A firm back is needed for a glued-on rubber contact strip that runs round the rear and sides of a standing platform.

- Datum: middle of the platform's rear face; x forward, y sideways.
- The strip's back lies at x = -7 across the rear and y = ±385 along the sides, with R65 corners. It ends at x = 542 on both sides.
- The strip's back is 42 mm high. Its top 6 mm bear on the edge of a flat carrier plate, to which this part is joined from below.
- Room: the platform's rear face is at x = 0, so there are 7 mm behind the strip.
- Load: the strip being squeezed at a creep of 0.1 m/s, anywhere along it.
- Dry warehouse; 300 a year.

The rubber only switches reliably if its back does not give way, so the rail supports it over its whole length and over all the height that the carrier plate leaves: 42 - 6 = 36 mm.

I use a 3 mm strip of S235, laser-cut to 36 mm and about 1.81 m long, then rolled to a U with two R65 corners. One piece leaves no joint under the rubber. At the rear, 3 mm of the 7 available leave 4 mm clear of the platform.

The section is plain, with no holes or returns, because the rubber is glued and the rail is welded along its top edge to the carrier plate. That plate holds the U to shape, so the strip itself can stay thin. The ends are square and stop with the rubber at x = 542.

The part in build123d (millimetres):

```python
"""Edge rail. Backs the rubber strip over the 36 mm below the carrier plate.

The platform's rear face, x = 0 in the brief, lies at x = -998 here; z = 0 is the rail's lower edge.
"""

import math
from build123d import *

BUMPER_X = -1035
BUMPER_HALF = 415
BUMPER_R = 95
BUMPER_END = -456
BUMPER_W = 30
BUMPER_H = 36
EDGE_RAIL_T = 3


def path(corners, closed=True):
    """Straight lines through corners (x, y) or (x, y, radius)."""
    points, edges, ends = [Vector(c[0], c[1]) for c in corners], [], []
    for k, (c, p) in enumerate(zip(corners, points)):
        if len(c) < 3:
            ends.append((p, None, p))
            continue
        a, b = (points[k - 1] - p).normalized(), (points[(k + 1) % len(points)] - p).normalized()
        half = math.acos(a.dot(b)) / 2
        back = c[2] / math.tan(half)
        ends.append((p + a * back, p + (a + b).normalized() * (c[2] / math.sin(half) - c[2]), p + b * back))
    for k, (start, middle, end) in enumerate(ends):
        if middle is not None:
            edges.append(Edge.make_three_point_arc(start, middle, end))
        if (closed or k + 1 < len(ends)) and (ends[(k + 1) % len(ends)][0] - end).length > 1e-6:
            edges.append(Edge.make_line(end, ends[(k + 1) % len(ends)][0]))
    return Wire(edges)


def outline(*corners, mode=Mode.ADD):
    add(Face(path(corners)), mode=mode)


def u_band(end, back, half, r, t):
    """A strip bent to a U in plan; r is its outer radius."""
    return [(end, half), (back, half, r), (back, -half, r), (end, -half), (end, t - half), (back + t, t - half, r - t), (back + t, half - t, r - t), (end, half - t)]


def edge_rail_plan():
    return u_band(BUMPER_END, BUMPER_X + BUMPER_W, BUMPER_HALF - BUMPER_W, BUMPER_R - BUMPER_W, EDGE_RAIL_T)


with BuildPart() as rail:
    with BuildSketch():
        outline(*edge_rail_plan())
    extrude(amount=BUMPER_H)

result = rail.part
```
